Sample and sheath liquid meet in this part of a flow cytometer, just below the quartz capillary where cells are measured; 400 are needed a year, and a technician must be able to change a blocked one from below, through a 36 mm hole. Heights count from the underside of the optical block, which has a 20 mm bore, 21 deep, and M3 threads at ±(9.5, 9.5): the 3 mm capillary stands at 17, with a 3 x 1 O-ring and, from 19.5 up, a glued 5.95 mm bush; a nozzle 4.08 across and 3 long is pressed in below it; a probe with an M8 x 1 thread, a 3.94 mm nose and a 4 x 1 O-ring on a face at -5.8 screws in until its shoulder reaches -26. Hose fittings, 1/4-28 flat-bottom, bring sheath from -y at 8.5 and draw off bubbles toward +x at 12.5, at up to 0.8 bar, with dilute bleach daily.

PEEK is chosen because it resists bleach and holds fine threads. The cell is turned, so that capillary, nozzle and probe share one axis, and the side ports are milled afterwards.

The upper body is 19.96 mm across and slides into the block's bore. Its flange, 34 x 4 mm, takes two screws from below and still passes the 36 mm hole. Inside, a 4 mm bore ends at height 17 in a step to 3.05 mm, which stops the nozzle and centres the capillary. The gland above is 4.6 mm wide, leaving 0.8 mm for a 1 mm cord, a squeeze of 20%. The probe's O-ring gets the same 0.8 between its face and a floor at -5.

The bubble port's 1.5 mm hole opens just below the nozzle, so bubbles can be drawn off before they reach it. Both ports are 6.5 deep, which leaves 1.5 mm of wall to the central bore.

The model, in CadQuery:

```python
"""Flow cell."""

import cadquery as cq

CLEAR = {2.5: 2.9, 3: 3.4, 4: 4.5, 5: 5.5}
PORT = 6.35
PORT_DEEP = 6.5
CELL_D = 20
CELL_TOP = 21
CELL_FLANGE = 4
CELL_END = -26
PROBE_FLOOR = -5
SHEATH_Z = 8.5
PURGE_Z = 12.5
CELL_SCREWS = [(-9.5, -9.5), (9.5, 9.5)]
CAPILLARY = 3
CAPILLARY_SEAT = 4
GLAND = (4.6, 1.3)
CAPILLARY_BUSH = (6, 4)
BUSH_SEAT = 1.5
GLUE = 0.05

CELL = [(7, CELL_END), (7, -CELL_FLANGE), (17, -CELL_FLANGE), (17, 0), (CELL_D / 2 - 0.02, 0), (CELL_D / 2 - 0.02, CELL_TOP - 0.5), (CELL_D / 2 - 0.5, CELL_TOP)]
NOZZLE_TOP = CELL_TOP - CAPILLARY_SEAT
CELL_SEATS = [
    (CAPILLARY_BUSH[0] / 2, CELL_TOP),
    (CAPILLARY_BUSH[0] / 2, CELL_TOP - BUSH_SEAT),
    (GLAND[0] / 2, CELL_TOP - BUSH_SEAT),
    (GLAND[0] / 2, CELL_TOP - BUSH_SEAT - GLAND[1]),
    ((CAPILLARY + GLUE) / 2, CELL_TOP - BUSH_SEAT - GLAND[1]),
    ((CAPILLARY + GLUE) / 2, NOZZLE_TOP),
]
CELL_PORTS = [
    cq.Workplane("XZ", origin=(0, -CELL_D / 2, SHEATH_Z)),
    cq.Workplane("YZ", origin=(CELL_D / 2, 0, PURGE_Z)),
]

cell = (
    cq.Workplane("XZ")
    .polyline(CELL + CELL_SEATS + [(2, NOZZLE_TOP), (2, PROBE_FLOOR), (4, PROBE_FLOOR), (4, CELL_END)])
    .close()
    .revolve(360, (0, 0, 0), (0, 1, 0))
)
for port in CELL_PORTS:
    cell = (
        cell.copyWorkplane(port)
        .pushPoints([(0, 0)])
        .cboreHole(1.5, PORT, PORT_DEEP, depth=CELL_D / 2)
    )
cell = (
    cell.copyWorkplane(cq.Workplane("XY"))
    .pushPoints(CELL_SCREWS)
    .hole(CLEAR[3], CELL_FLANGE)
)

result = cell
```
